This lid closes a rack of 96 capped tubes, which must stay visible. Datum: bench, footprint centre, y to the rear.
- Caps: a block 107.6 x 71.6 mm, tops at z 34.55, A1 at the rear left; they may lift 2 mm at most.
- Rack deck: 123.4 x 80.7 mm at bench level, top at z 16.7, 1° draft, long sides 0.5 mm further in over the middle. Ledge z 14, falling to 3.4 between y -2 and 30.
- Hinge pins: 4.4 mm, y 37, z 10.2, ends at x ±63.1. The lid opens past 90° and stays there.
- Two sliding latches: 24.5 mm long, 11.2 mm high, seat z 19.3; a 6 mm wide spine with its back at x 58.1, and a wing either side that comes no further in than x 58.9; locked y -19.2, 5.5 mm forward to unlock. Below the seat: a rail 1.2 mm deep along the wings, x 59.7 to 60.8; a 6 mm wide tongue, x 58.7 to 61.35, hook and barb inward to 58.1; sprung pips 11 mm either side, out to x 61.75.
- 50 N upward at the front edge; 35 N at each latch. A thumb pushes a latch against its stops with up to 50 N.
- Shut, stay within 127.76 x 85.48 x 42 mm. -196 °C; ethanol wipes. 100,000 a year.

PC is clear, stiff and tough in the cold, and moulds as one box with a 1.3 mm wall. The top is at 37.5 mm, which leaves 1.15 to 1.65 mm over the caps.

Each end has a pocket for a latch, with a slot 2.9 mm wide and 30.5 mm long in its floor. Hook and tongue together are 3.25 mm thick, so the skirt outside the slot springs out 0.35 mm as the latch is pressed in, and the barb then catches under the floor. Cams 0.3 mm high on the slot's outer edge make the detent. Two ribs on the pocket's wall stop the latch after 5.5 mm, and shelves under the slot keep it from tilting under a thumb.

The ears have 4.1 mm throats that snap over the 4.4 mm pins. The throats face rearward when the lid is shut and down when it is open, so only an upward pull frees it. The rear wall ends at 14.4 mm, which makes it butt against the rack at 100°.

The model, in CadQuery:

```python
"""Lid."""

from math import cos, radians, sin, tan
import cadquery as cq

WALL, INSIDE_R = 1.3, 0.4
DRAFT, FINE_DRAFT = 1, 0.5
SLOPE = tan(radians(DRAFT))
GAP, PLAY = 0.25, 0.1  # room between rack and lid; behind a latch and over its barb
OVERRUN = 10
BASE_L = 127.76
BASE_W = 85.48
LEDGE_Z = 14
FLANGE_Z = 3.4
SWEEP_Y, SWEEP_R = (-2, 30), (80, 30)  # where the ledge falls to the rear flange
BAND_WAIST = 34
BAND_R = 220
BAND_STEP = 0.5
PIN_Y = 37
PIN_Z = 10.2
PIN_D = 4.4
LID_L, LID_W, LID_R, LID_Z, LID_EDGE = 126.5, 84.3, 2.5, 37.5, 0.8
DECK_W = LID_W - 2 * (WALL + 2 * GAP)
A1_CUT, A1_Z = 8.3, 31.2
EAR_R, OPEN = PIN_Z - FLANGE_Z - GAP, 100
THROAT = 4.1  # the ears snap over the hollow pins
LID_BACK, DECK_BACK = LID_W / 2 - LEDGE_Z * SLOPE - PIN_Y, DECK_W / 2 - FLANGE_Z * SLOPE - PIN_Y
REAR_Z = PIN_Z + (DECK_BACK - LID_BACK * cos(radians(OPEN))) / sin(radians(OPEN))
POCKET_X, POCKET_Z, POCKET_R = 58, 19.3, 1.5
CAM_RISE, CAM_RAMP = 0.3, 45  # detent cams on the outer edge of each latch's slot
SHELF_Y, SHELF_L, SHELF_W, SHELF_T = 10.5, 6, 2.8, 1  # shelves under each slot carry the ends of the latch's rail
STOP_H = 4.5  # two ribs behind each latch stop its spine, so that the wings take no thumb's force
LATCH_Y, STROKE = -19.2, 5.5
LATCH_L = 24.5
TONGUE_W = 6
TONGUE_X = 3.35
BARB = 0.6
PIP_Y = 11
PIP_FLAT = 0.5
NECK_X = PLAY + BARB
SLOT_X = TONGUE_X + GAP
SLOT_Y, SLOT_L = LATCH_Y - STROKE / 2, LATCH_L + STROKE + 2 * GAP


def banded_block(length, width, height, corner, step, inset, edge=INSIDE_R):
    """A drafted block with the waisted band sunk into it; with an inset, the room inside its wall."""
    flank = cq.Workplane(obj=cq.Solid.makeCone(
        BAND_R - inset + height * SLOPE, BAND_R - inset, height, pnt=cq.Vector(BAND_WAIST / 2 + BAND_R, 0, 0)
    ))
    band = (
        cq.Workplane()
        .box(length / 2, width + OVERRUN, height, centered=(True, True, False))
        .cut(flank)
        .cut(flank.mirror("YZ"))
    )
    middle = (
        cq.Workplane()
        .rect(length / 2, width - 2 * (inset + step))
        .extrude(height - inset - step, taper=DRAFT)
        .faces(">Z").edges("|X").fillet(edge)
    )
    outline = (
        cq.Sketch()
        .rect(length - 2 * inset, width - 2 * inset)
        .vertices().fillet(max(corner - inset, LID_EDGE))
    )
    return (
        cq.Workplane()
        .placeSketch(outline)
        .extrude(height - inset, taper=DRAFT)
        .faces(">Z").edges().fillet(edge)
        .cut(band)
        .union(middle)
    )


def under_ledge(front=LEDGE_Z, rear=FLANGE_Z):
    """All that lies below the swept line on which rack and lid meet."""
    bends = [(SWEEP_Y[0], front), (SWEEP_Y[1], rear)]
    under = (
        cq.Workplane("YZ")
        .polyline([(-BASE_W, -BASE_W), (BASE_W, -BASE_W), (BASE_W, rear), *bends[::-1], (-BASE_W, front)])
        .close()
        .extrude(BASE_L, both=True)
    )
    for bend, radius in zip(bends, SWEEP_R):
        under = under.edges(cq.selectors.NearestToPointSelector((0, *bend))).fillet(radius)
    return under


def lid_form(inset=0):
    """The lid as one solid, with the cut corner that marks A1, and the pockets for the latches."""
    flare = LID_Z * SLOPE  # pockets and corner are drawn at their wide upper end
    pockets = (
        cq.Workplane(origin=(POCKET_X - inset + OVERRUN / 2, SLOT_Y, POCKET_Z - inset + LID_Z))
        .rect(OVERRUN + 2 * flare, SLOT_L + 2 * (inset + flare))
        .extrude(-LID_Z, taper=DRAFT)
        .faces("<Z").edges("|X").fillet(POCKET_R + inset)
        .mirror("YZ", union=True)
    )
    corner = (
        cq.Workplane(origin=(A1_Z * SLOPE - LID_L / 2, LID_W / 2 - A1_Z * SLOPE, A1_Z - inset + LID_Z))
        .polygon(4, 2 * (A1_CUT + (inset + flare) / cos(radians(45))))
        .extrude(-LID_Z, taper=DRAFT)
    )
    block = banded_block(LID_L, LID_W, LID_Z, LID_R, BAND_STEP, inset, INSIDE_R if inset else LID_EDGE)
    return block.cut(pockets).cut(corner)


def ear_notch():
    """The bearing of an ear, with its throat and lead-in, open to the rear."""
    pin = cq.Workplane("YZ", origin=(0, PIN_Y, PIN_Z))
    throat = (
        pin.polyline([(0, -THROAT / 2), (PIN_D / 2, -THROAT / 2), (EAR_R, -EAR_R / 2),
                      (EAR_R, EAR_R / 2), (PIN_D / 2, THROAT / 2), (0, THROAT / 2)])
        .close()
        .extrude(LID_L, both=True)
    )
    return pin.circle((PIN_D + GAP) / 2).extrude(LID_L, both=True).union(throat)


lid = lid_form().cut(lid_form(WALL)).cut(under_ledge(rear=FLANGE_Z + GAP))

rear_opening = (
    cq.Workplane(origin=(0, LID_W / 2, 0))
    .rect(LID_L - 2 * WALL, 4 * LID_R)
    .extrude(REAR_Z, taper=DRAFT)
)
lid = lid.cut(rear_opening)

# the ears are round about the pins
ear_round = (
    cq.Workplane("YZ", origin=(0, PIN_Y, PIN_Z))
    .moveTo(EAR_R, 0)
    .lineTo(PIN_Z, 0)
    .lineTo(PIN_Z, -PIN_Z)
    .lineTo(0, -PIN_Z)
    .lineTo(0, -EAR_R)
    .threePointArc((EAR_R * cos(radians(45)), -EAR_R * sin(radians(45))), (EAR_R, 0))
    .close()
    .extrude(LID_L, both=True)
)
lid = lid.cut(ear_round).cut(ear_notch())

# a cam fills the way between a pip's two rests
cam_foot = (STROKE - PIP_FLAT) / 2
cam_top = cam_foot - CAM_RISE / tan(radians(CAM_RAMP))
cams = []
for y in (-PIP_Y, PIP_Y):
    cams += [
        (SLOT_X, y - cam_foot),
        (SLOT_X - CAM_RISE, y - cam_top),
        (SLOT_X - CAM_RISE, y + cam_top),
        (SLOT_X, y + cam_foot),
    ]

# the skirt beside each slot springs out to pass hook and barb
slots = (
    cq.Workplane(origin=(POCKET_X, SLOT_Y, POCKET_Z - WALL))
    .polyline([(NECK_X, -SLOT_L / 2), (SLOT_X, -SLOT_L / 2), *cams, (SLOT_X, SLOT_L / 2), (NECK_X, SLOT_L / 2)])
    .close()
    .extrude(WALL + POCKET_R)
    .mirror("YZ", union=True)
)
lid = lid.cut(slots)

# on its shelves the latch can't cock under a thumb
shelves = (
    cq.Workplane(origin=(0, SLOT_Y, POCKET_Z - WALL))
    .rarray(2 * (POCKET_X + NECK_X - SHELF_T + SHELF_W / 2), 2 * SHELF_Y, 2, 2)
    .rect(SHELF_W, SHELF_L)
    .extrude(-SHELF_T, taper=DRAFT)
)
stops = (
    cq.Workplane(origin=(0, SLOT_Y, POCKET_Z))
    .rarray(2 * POCKET_X, TONGUE_W + STROKE + WALL, 2, 2)
    .rect(2 * NECK_X, WALL)
    .extrude(STOP_H, taper=FINE_DRAFT)
)
result = lid.union(shelves).union(stops)
```
